- Joins a blower's rectangular outlet to a round pipe stub. The blower feeds the air that carries edge trims out of a film slitter.
- Datum: the outlet's vertical axis, at its top face.
- Blower below: clear opening 88 x 84 mm; outlet flange 144 x 140 mm, with four 7 mm holes at 119 x 115 mm.
- Pipe stub above, on the same axis: steel, 100 mm outside and 96 mm inside. A flexible hose is pushed over it.
- Air: 520 m³/h at up to 3400 Pa, dry and at room temperature.
- The joint must close the corners of the opening and come apart for blower service.
- 40 a year.

This part has to close a rectangle and leave a circle, so a flat plate is enough. It is laser cut from S235, which welds to the steel stub, and is painted after welding.

- The outline is 144 x 140 mm, the same as the blower's flange. The opening's corners lie 61 mm from the axis, well outside the pipe, and the plate covers them.
- The 96 mm bore equals the pipe's inside. The pipe's whole 2 mm wall stands on metal, and no ledge is left between them.
- Four 6.6 mm holes at 119 x 115 mm take M6 screws. Their heads stay about 28 mm clear of the pipe, which leaves room for the weld and a key.
- Pressure lifts the plate with only 3400 × 0.088 × 0.084 = 25 N, so load does not set the 4 mm thickness.

CAD program (CadQuery, mm):

```python
"""Blower flange."""

import cadquery as cq

CLEAR = {3: 3.2, 4: 4.5, 5: 5.5, 6: 6.6, 8: 9, 10: 11, 12: 13.5, 16: 17.5, 20: 22}  # clearance holes

TRIM_WALL = 2
TRIM_SLEEVE = (100, 45)
BLOWER_B = 90  # scroll width along y
BLOWER_OW = 88  # outlet, clear along x
BLOWER_RIM = 25  # outlet flange's width
BLOWER_OUTLET = (BLOWER_OW + 6 + BLOWER_RIM, BLOWER_B + BLOWER_RIM)


def make_blower_flange():
    return (
        cq.Workplane("XY")
        .rect(BLOWER_OUTLET[0] + BLOWER_RIM, BLOWER_OUTLET[1] + BLOWER_RIM)
        .extrude(4)
        .edges("|Z")
        .fillet(5)
        .faces(">Z")
        .workplane(origin=(0, 0, 4))
        .hole(TRIM_SLEEVE[0] - 2 * TRIM_WALL)
        .faces(">Z")
        .workplane(origin=(0, 0, 4))
        .rarray(*BLOWER_OUTLET, 2, 2)
        .hole(CLEAR[6])
    )


result = make_blower_flange()
```
